- Clamps two folding propeller blades to a drone motor and lets them swing.
- Datum: the motor cap's flat top, z = 0, on the rotor axis. Beyond 8 mm from the axis the top is open between eight spokes, 3.6 mm wide, one of them under each pad.
- The cap has two pads, 9.4 mm across and 2 mm high, 10 mm either side of the axis, each tapped M3. Screws are M3 x 12, stainless steel, with button heads 5.7 x 1.65 and a nylon locking patch.
- The shaft's end, 3.99 mm across, stands 3.5 mm above the cap and must centre the hub.
- Blade roots: 5 mm thick, 12.6 mm across, with a 5.6 mm hole. They lie on the pads and swing 90 degrees each way with 0.2 mm of end play.
- At 7,600 rpm each blade pulls outward with 260 N and lifts with 5.7 N.
- Rain, salt and sun.
- Yearly need: 40,000.

If the screws clamped the blades they couldn't swing, so the hub needs its own path for the clamping force. Two sleeves, 5.4 mm across, reach down through the blade roots onto the pads. They leave 5.2 mm under the bar for a 5 mm root, which is the 0.2 mm of play asked for. The screws mustn't be fully tightened, though: at about 1.6 kN each they would put 108 MPa on a sleeve's 14.9 mm2, roughly the strength of damp glass-filled nylon, and the sleeves would creep shorter and pinch the blades. Tighten them to 0.4 N m above the drag of their locking patch, which gives about 670 N and 45 MPa. The patch keeps them from turning as the nylon relaxes.

The bar over the roots is 32.5 x 15 mm and 4.3 mm thick, with the heads sunk 2.2 mm. Each blade's 260 N is shared between pad and bar, about 130 N at each end of the sleeve. At the pad the screw takes it, with some 29 MPa of shear in an M3 core.

A column between the roots carries a 4.04 mm pilot for the shaft and stops the blades' swing. Two cored holes keep its section from getting thick. Glass-filled nylon is stiff enough for the sleeves' 1.1 mm walls, and it all moulds in one piece, with small gussets at the sides. Their ends hang over the cap's openings, so they don't widen the hub's stand.

CAD program (build123d, mm):

```python
"""Hub. Its z = 0 lies 21.5 mm below the brief's datum, the top of the motor cap."""

import math
from build123d import *

def tan(degrees):
    return math.tan(math.radians(degrees))


BEARING_BORE = 4
SHAFT_PLAY = 0.01  # the motor's shaft is this much thinner than the bore of its bearings
SHAFT_D = BEARING_BORE - SHAFT_PLAY
SHAFT_TOP = 25
CAP_TOP = 21.5
LEAD_IN = 0.3
HUB_PILOT = SHAFT_D + 0.05
PIVOT_R = 10
PAD_TOP = 23.5
ROOT_T = 5
SLEEVE_D = 5.4
BLADE_PLAY = 0.2
BAR_Z, HUB_TOP, BAR_L, BAR_W = PAD_TOP + ROOT_T + BLADE_PLAY, 33, 32.5, 15
GUSSET_REACH, HUB_SINK, HUB_DIMPLE = 11, 2.2, 3


def post(x, y, z0, z1, d, draft=0.5):
    """A round post or core pin: d across at z0, growing by its draft toward z1."""
    grown = d / 2 + abs(z1 - z0) * tan(draft)
    plane = Plane((x, y, z0), x_dir=(1, 0, 0), z_dir=(0, 0, z1 - z0))
    return Solid.make_cone(d / 2, grown, abs(z1 - z0), plane) if draft else Solid.make_cylinder(d / 2, abs(z1 - z0), plane)


def pad(x0, x1, y0, y1, z0, z1, radius=0, draft=0.5):
    """A block with the given outline at z0 that grows by its draft toward z1; a negative draft shrinks it."""
    with BuildPart() as part:
        for z, grow in ((z0, 0), (z1, abs(z1 - z0) * tan(draft))):
            with BuildSketch(Plane(((x0 + x1) / 2, (y0 + y1) / 2, z))):
                size = abs(x1 - x0) + 2 * grow, abs(y1 - y0) + 2 * grow
                RectangleRounded(*size, radius + grow) if radius else Rectangle(*size)
        loft(ruled=True)
    return part.part


def turned(*profile):
    """A solid of revolution about z from (radius, z) corners."""
    with BuildPart() as part:
        with BuildSketch(Plane.XZ):
            Polygon(*profile, align=None)
        revolve(axis=Axis.Z)
    return part.part


with BuildPart() as part:
    with BuildSketch(Plane.XY.offset(BAR_Z)):
        SlotOverall(BAR_L, BAR_W)
    extrude(amount=HUB_TOP - BAR_Z, taper=2)
    fillet(part.edges().group_by(Axis.Z)[-1], 0.8)
    add(pad(-3.4, 3.4, -7, 7, CAP_TOP, BAR_Z, 0.6, 1))  # column, which also stops the blades
    for x in (-2.7, 2.7):
        with BuildPart(mode=Mode.PRIVATE) as gusset:
            with BuildSketch(Plane.YZ.offset(x)):
                Polygon((-GUSSET_REACH, CAP_TOP), (GUSSET_REACH, CAP_TOP), (GUSSET_REACH, CAP_TOP + 1), (BAR_W / 2, BAR_Z), (-BAR_W / 2, BAR_Z), (-GUSSET_REACH, CAP_TOP + 1), align=None)
            extrude(amount=1, both=True)
        add(gusset.part & pad(x - 0.5, x + 0.5, -12, 12, CAP_TOP, BAR_Z, draft=0.6))
    add([post(x, 0, PAD_TOP, BAR_Z, SLEEVE_D, 0) for x in (-PIVOT_R, PIVOT_R)])
    r = HUB_PILOT / 2
    add(turned((0, CAP_TOP), (r + LEAD_IN, CAP_TOP), (r, CAP_TOP + LEAD_IN), (r, SHAFT_TOP), (r - 0.2, SHAFT_TOP + 0.6), (r - 0.3, HUB_TOP - 1.8), (0, HUB_TOP - 1.8)), mode=Mode.SUBTRACT)  # pilot on the shaft
    add(post(0, 0, HUB_TOP - 0.3, HUB_TOP + 1, HUB_DIMPLE, 10), mode=Mode.SUBTRACT)
    add([post(0, y, BAR_Z, CAP_TOP, 2.2) for y in (-4.6, 4.6)], mode=Mode.SUBTRACT)
    with Locations((-PIVOT_R, 0, HUB_TOP), (PIVOT_R, 0, HUB_TOP)):
        CounterBoreHole(3.2 / 2, 6.2 / 2, HUB_SINK)

result = part.part
```
